Leads run through hollow aluminium shafts in a small robot's neck and shoulders, and twist as the joints turn. Four of the shafts' mouths need a lining that keeps the leads off the metal edge. The bore is 14 mm, and the end face around it is 15.4 to 16.4 mm across; at one mouth that end sits in a 16.2 mm hole through which the lining has to pass. Finished leads are threaded through afterwards: a plug of 9 × 4.5 mm must go by while a 3 mm round lead is already in place. There is no load but the leads' rubbing, indoors. Each robot takes four, so 200 are needed a year.

The plug sets the bore. In an 11 mm hole a 9 × 4.5 mm plug can lie to one side and leave about 4 mm at its middle, enough for the 3 mm lead beside it. That leaves a wall of 1.45 mm inside the 14 mm shaft.

The bush is turned from ABS rod, which is softer than the shaft's edge and needs no mould for 200 a year. It is drilled and parted off, and the flange is faced in a second step.

The body is 13.9 mm across and 4 mm long, a loose fit that leaves room for glue. A flange of 16 × 1 mm covers the metal edge and still passes the 16.2 mm hole. The bore's mouth at the flange is flared by 0.6 mm, where the leads bend as they twist, and the inner end has a 0.3 mm chamfer so that a plug doesn't catch.

The model, in FreeCAD:

```python
"""Cable bush."""

import FreeCAD as App
import Part
from FreeCAD import Vector

BUSH_FLANGE_T = 1
CABLE_BUSH_BORE, CABLE_BUSH_D, CABLE_BUSH_L, CABLE_BUSH_FLANGE_D = 11, 13.9, 4, 16  # a servo's plug passes, beside a lead
LEAD_IN = 0.3
FLARE = 0.6


def turned(profile):
    """A round piece about z from its half section (radius, z)."""
    points = [Vector(r, 0, z) for r, z in profile]
    face = Part.Face(Part.makePolygon(points + points[:1]))
    return face.revolve(Vector(0, 0, 0), Vector(0, 0, 1), 360)


C = LEAD_IN
CABLE_BUSH_OUTSIDE = ((CABLE_BUSH_D / 2 - C, -CABLE_BUSH_L), (CABLE_BUSH_D / 2, C - CABLE_BUSH_L), (CABLE_BUSH_D / 2, 0), (CABLE_BUSH_FLANGE_D / 2, 0), (CABLE_BUSH_FLANGE_D / 2, BUSH_FLANGE_T))


def bored(outside, d, low, high):
    """A round piece with a bore, whose mouths are chamfered."""
    r, z0, z1 = d / 2, outside[0][1], outside[-1][1]
    return turned([(r, z0 + low), (r + low, z0), *outside, (r + high, z1), (r, z1 - high)])


def make_cable_bush():
    return bored(CABLE_BUSH_OUTSIDE, CABLE_BUSH_BORE, C, FLARE)


result = make_cable_bush()
Part.show(result)
```
